Please draw the ground runner for a 30 kg drone. There are two per craft, 1,000 a year. Two legs stand on each runner, 62 mm fore and aft of its middle, through sleeve-like tees that are 40 mm long, have 20.2 mm bores and slide on from the ends. An M3 bolt goes through each tee and the runner, square to the runner and 21° from level. Rubber feet with 19.5 mm bores push 60 mm onto each end and are the only things that touch the ground. The feet should reach at least 200 mm fore and aft, so the craft does not nose over. In the worst landing one runner takes 588 N, half at each end, at about 213 mm from the middle. Wet ground and fertiliser are normal.

Tees and feet both slide on from the ends, so the runner is a straight round tube and nothing more. Standard 20 x 1.5 mm tube in 6061-T6 is sawn to 480 mm, drilled and anodised against fertiliser.

The length puts the ends 240 mm from the middle, past the 200 mm asked for, and leaves bare tube between tees and feet. In the hard landing, 294 N acts 151 mm outboard of a tee's bolt. That makes 44 N m, and on a section modulus of 375 mm³ about 118 MPa, under half of the alloy's yield. The two 3.4 mm cross holes run 21° from level, so they lie near the height where vertical bending stresses the tube least. The 20 mm outside stretches the feet's bores by 0.5 mm, which holds them on.

CAD program (CadQuery, mm):

```python
"""Ground runner. Its middle is the origin and its length runs along y; it is drawn turned 21 degrees about its length, so that the bolt holes lie along x."""

import cadquery as cq

SKID_L = 480
LEG_Y = 62
LEG_D = 20
LEG_WALL = 1.5

skid = (
    cq.Workplane("XZ")
    .circle(LEG_D / 2)
    .circle(LEG_D / 2 - LEG_WALL)
    .extrude(SKID_L / 2, both=True)
)
bolt_holes = (
    cq.Workplane("YZ")
    .pushPoints([(-LEG_Y, 0), (LEG_Y, 0)])
    .circle(3.4 / 2)
    .extrude(LEG_D, both=True)
)
skid = skid.cut(bolt_holes)

result = skid
```
